This part stands across a carriage and holds the rollers between which a long beam slides in and out.

Datum: top of the carriage's base plate z = 0, carriage middle y = 0; mm.

- The beam runs along y and has 10 mm guide rods at z 46 and 146. Rollers are 39 across, with their axes 22 outside the rods, on M8 bolts, and rated at 1960 N. Their middles stand 12 off the upright's face. The lower three sit on eccentric bushes, with their bolts 0.75 toward +y from the rollers' axes.
- At full reach the beam tilts toward -y with 420 N m and weighs 255 N.
- Base plate: M6 screws from below at y ±72 and ±142; two 6 mm dowels at y ±100, 10 proud.
- A motor shelf butts on the beam side, top at z 163, 10 thick, with M5 threads in its edge at y -50, 14 and 78.
- Leads of 3 to 5 mm, one of them at 230 V, pass through at y ±55, z 15 to 26, in a rubber grommet for a slot 116 x 22 with corners of 6.
- The housing leaves y ±193 and z 202.
- 800 a year.

All the large loads lie in one vertical plane, so a flat plate is enough: 364 x 182 x 12, laser cut from 6061-T6.

Corner rollers sit at y ±163. One alone at the loaded lower corner would take 420 / 0.326 plus half the weight, about 1420 N. I add a twin there and at the opposite upper corner, 41 further in. The lower pair then carries about 1600 N together.

The 12 thickness gives the M8 bolts their thread and still leaves 3 on each side of the M6 threads in the lower edge. Under the full moment the hardest-pulled of those four screws sees about 750 N from the tilt in the plate's own plane. But the rollers lift 12 in front of the plate, 24 from its rear edge, and the screws stand only 6 from that edge, so the pull can rise fourfold, to about 3000 N. The screws must therefore be of class 8.8 or better and tightened to 10 N m; each then clamps with about 8000 N, and holds.

The lower edge is milled, because it sets the rollers square to the base. One dowel enters a reamed hole, the other a slot 1 longer than itself, so their spacing may scatter.

A 116 x 22 slot with rounded corners passes the leads.

CAD program (CadQuery, mm):

```python
"""Upright. Carries the six rollers of the beam, and stands on its milled edge; the slot passes the leads to the socket panel."""

from math import radians, tan
import cadquery as cq

PITCH = {3: 0.5, 4: 0.7, 5: 0.8, 6: 1, 8: 1.25}
CLEARANCE = {3: 3.4, 4: 4.5, 5: 5.5, 6: 6.6, 8: 9}
DRILL_POINT = 118
LEAD_IN = 0.4
REAM_STOCK = 0.2
DOWEL_SLOT_RUN, DOWEL_SLOT_PLAY = 1, 0.02  # the second dowel of a pair stands in a slot, so much longer and wider than itself
ROD_D = 10
ROLLER_ROOT = 34
ROLLER_W = 16
ROLLER_REACH = (ROLLER_ROOT + ROD_D) / 2
ECCENTRIC = 0.75
ROLLER_GAP = 4
ROLLER_STAND = ROLLER_GAP + ROLLER_W / 2
RACK_DROP = 17  # from the motor shelf's top down to the upper rod's axis
BASE_T = 10
UPRIGHT_T, UPRIGHT_HALF, UPRIGHT_H, CROSS_WHEEL_Y, TWIN_WHEEL_Y = 12, 182, 182, 163, 122
UPRIGHT_SCREW_Y, UPRIGHT_DOWEL_Y, CABLE_SLOT, CABLE_SLOT_Z = (-142, -72, 72, 142), (-100, 100), (116, 22), 20
CABLE_SLOT_R = 6
SHELF_SCREW_Y = (-50, 14, 78)
BEAM_X = 173
BEAM_Z = 96
BEAM_ROD_X = -12
BEAM_ROD_Z = 50
UPRIGHT_FACE = BEAM_X + BEAM_ROD_X - ROLLER_STAND
SHELF_Z = BEAM_Z + BEAM_ROD_Z + RACK_DROP


def drill(mouth, core, drilled):
    """A blind hole going up from the origin: the profile of its full-diameter part, then the core drill's diameter and depth."""
    tip = core / 2 / tan(radians(DRILL_POINT / 2))
    depth = mouth[-1][1]
    return (
        cq.Workplane("XZ")
        .polyline([(0, 0), *mouth, (core / 2, depth), (core / 2, drilled), (0, drilled + tip)])
        .close()
        .revolve(360, (0, 0), (0, 1))
    )


def tapped(d, depth):
    return drill([(d / 2, 0), (d / 2, depth)], d - PITCH[d], depth + 3 * PITCH[d])


def reamed(d, depth):
    core = round((d - REAM_STOCK) * 20) / 20  # drills come in steps of 0.05
    return drill([(d / 2 + LEAD_IN, 0), (d / 2, LEAD_IN), (d / 2, depth)], core, depth + 1)


def dowel_slot(d, depth):
    """The second dowel's slot, with its lead-in; it points at the first dowel, so that their distance may scatter."""
    width = d + DOWEL_SLOT_PLAY
    mouth = width + 2 * LEAD_IN
    slot = cq.Workplane("XY").slot2D(DOWEL_SLOT_RUN + width, width, 90).extrude(depth)
    lead_in = cq.Workplane("XY").slot2D(DOWEL_SLOT_RUN + mouth, mouth, 90).extrude(LEAD_IN, taper=45)
    return slot.union(lead_in)


def span(half):
    return -half, half


CROSS_WHEEL_Z = BEAM_ROD_Z + ROLLER_REACH
CROSS_WHEELS = [(y, z) for z in span(-CROSS_WHEEL_Z) for y in span(CROSS_WHEEL_Y)] + [(TWIN_WHEEL_Y, CROSS_WHEEL_Z), (-TWIN_WHEEL_Y, -CROSS_WHEEL_Z)]
CROSS_BOLTS = [(y + (ECCENTRIC if z < 0 else 0), BEAM_Z + z) for y, z in CROSS_WHEELS]
UPRIGHT_X = UPRIGHT_FACE - UPRIGHT_T / 2
SHELF_SCREWS = [(y, SHELF_Z - BASE_T / 2) for y in SHELF_SCREW_Y]

face = cq.Workplane("YZ", origin=(UPRIGHT_FACE - UPRIGHT_T, 0, 0))
cable_slot = cq.Sketch().rect(*CABLE_SLOT).vertices().fillet(CABLE_SLOT_R)

upright = (
    face.center(0, UPRIGHT_H / 2)
    .rect(2 * UPRIGHT_HALF, UPRIGHT_H)
    .extrude(UPRIGHT_T)
    .edges("|X and >Z")
    .fillet(3)
    .cut(face.center(0, CABLE_SLOT_Z).placeSketch(cable_slot).extrude(UPRIGHT_T))
    .cut(face.pushPoints(CROSS_BOLTS).circle(8 / 2).extrude(UPRIGHT_T))
    .cut(face.pushPoints(SHELF_SCREWS).circle(CLEARANCE[5] / 2).extrude(UPRIGHT_T))
)

for y in UPRIGHT_SCREW_Y:
    upright = upright.cut(tapped(6, 17).translate((UPRIGHT_X, y, 0)))

upright = upright.cut(reamed(6, 11).translate((UPRIGHT_X, UPRIGHT_DOWEL_Y[0], 0)))
upright = upright.cut(dowel_slot(6, 11).translate((UPRIGHT_X, UPRIGHT_DOWEL_Y[1], 0)))

result = upright
```
